In a robot's shoulder, a flat servo motor drives a reducer on the same axis. This part holds the motor on the reducer's back. Datum: that back face, and the common axis.

- Reducer: a centring recess 64 mm across and 2.5 deep, and four M4 threads on a 78 mm circle.
- Motor: a 70 mm square flange with a 60 x 2.5 mm pilot, and four M5 screws on a 78 mm circle, at 45 degrees to the reducer's.
- Between them a coupling of 44 mm spins at up to 5600 rpm. It reaches 11.5 mm behind the datum.
- Two M3 set screws in the coupling, 8.5 mm behind the datum and 60 degrees apart, are tightened with the motor in place.
- The joined drive is slid in through a 90 mm bore.
- Motor torque: 3.8 N m at peak. Motor mass: 1.5 kg.
- Sealed, dry space. 40 a year.

Both neighbours must share one axis, so this is a turned ring. I make it of 6061-T6 and anodise it, with the fits masked. The torque is small; room decides the shape.

Its length is 14.5 mm: 11.5 for the coupling, 2.5 for the motor's pilot, and 0.5 of air between them. The outside is 89 mm, which just passes the 90 mm bore. A 60 mm bore takes the motor's pilot, and a spigot 2 mm long centres in the reducer.

Both screw circles are 78 mm, so the two sets alternate every 45 degrees. The reducer's M4 heads sink 4.5 mm, below the motor's face. The motor's M5 threads run right through.

Two 5 mm cross holes line up with the set screws. At 150 and 210 degrees they miss every screw, with about 5 mm of metal to the nearest M5 thread.

The model, in FreeCAD:

```python
"""J2 motor adapter. The motor's face lies on z = 0; the brief's datum, the reducer's back, is at z = 14.5, and the spigot points up."""

import math
import FreeCAD as App
import Part
from FreeCAD import Vector

CLEAR = {3: 3.4, 4: 4.5, 5: 5.5, 6: 6.6, 8: 9, 10: 11}
FIT = 0.04  # off a pilot's diameter
LEAD_IN = 0.5


def ring(circle, count, start=0, z=0):
    angles = [math.radians(start + 360 * k / count) for k in range(count)]
    return [Vector(circle / 2 * math.cos(a), circle / 2 * math.sin(a), z) for a in angles]


def revolved(points):
    """The solid that the half section (radius, z) makes about z."""
    wire = Part.makePolygon([Vector(r, 0, z) for r, z in points + points[:1]])
    return Part.Face(wire).revolve(Vector(0, 0, 0), Vector(0, 0, 1), 360)


def broken(points, size=LEAD_IN):
    """A turned half section, listed anticlockwise, with its square outside corners chamfered."""
    out = []
    for a, b, c in zip(points[-1:] + points, points, points[1:] + points[:1]):
        u, v = Vector(*b) - Vector(*a), Vector(*c) - Vector(*b)
        shortest = min(u.Length, v.Length)
        u.normalize()
        v.normalize()
        if b[0] > 0 and u.cross(v).z > 0.99 and shortest > 2.5 * size:
            out += [(p.x, p.y) for p in (Vector(*b) - u * size, Vector(*b) + v * size)]
        else:
            out.append(b)
    return out


# strain wave reducer, size 25
REDUCER_DEPTH, REDUCER_IN_Z = 27.5, 33.5
BACK_PILOT, BACK_CIRCLE = 64, 78  # on the J2 reducer, for its motor adapter

# AC servo motor 400 W, flange 70
SERVO_PILOT, SERVO_CIRCLE, SERVO_M = 60, 78, 5

ADAPTER_L, ADAPTER_D = 14.5, 89
COUPLING_SET_Z = -2.5
COUPLING_SET_ANGLES = (150, 210)
ADAPTER_ACCESS = 5
COUPLING_Z = ADAPTER_L + REDUCER_DEPTH - REDUCER_IN_Z

ADAPTER_PROFILE = broken([
    (SERVO_PILOT / 2, 0),
    (ADAPTER_D / 2, 0),
    (ADAPTER_D / 2, ADAPTER_L),
    ((BACK_PILOT - FIT) / 2, ADAPTER_L),
    ((BACK_PILOT - FIT) / 2, ADAPTER_L + 2),
    (SERVO_PILOT / 2, ADAPTER_L + 2),
])

holes = []

# screws to the reducer, counterbored from the motor's side
for spot in ring(BACK_CIRCLE, 4, z=-0.5):
    holes.append(Part.makeCylinder(CLEAR[4] / 2, ADAPTER_L + 1, spot))
    holes.append(Part.makeCylinder(8 / 2, 4.5 + 0.5, spot))

# motor's screws
for spot in ring(SERVO_CIRCLE, 4, 45, z=-0.5):
    holes.append(Part.makeCylinder(SERVO_M / 2, ADAPTER_L + 1, spot))

# ways to the set screws
for angle in COUPLING_SET_ANGLES:
    out = Vector(math.cos(math.radians(angle)), math.sin(math.radians(angle)), 0)
    start = out * (SERVO_PILOT / 2 - 0.5) + Vector(0, 0, COUPLING_Z + COUPLING_SET_Z)
    holes.append(Part.makeCylinder(ADAPTER_ACCESS / 2, (ADAPTER_D - SERVO_PILOT) / 2 + 1, start, out))

part = revolved(ADAPTER_PROFILE)
for hole in holes:
    part = part.cut(hole)

result = part.removeSplitter()
Part.show(result)
```
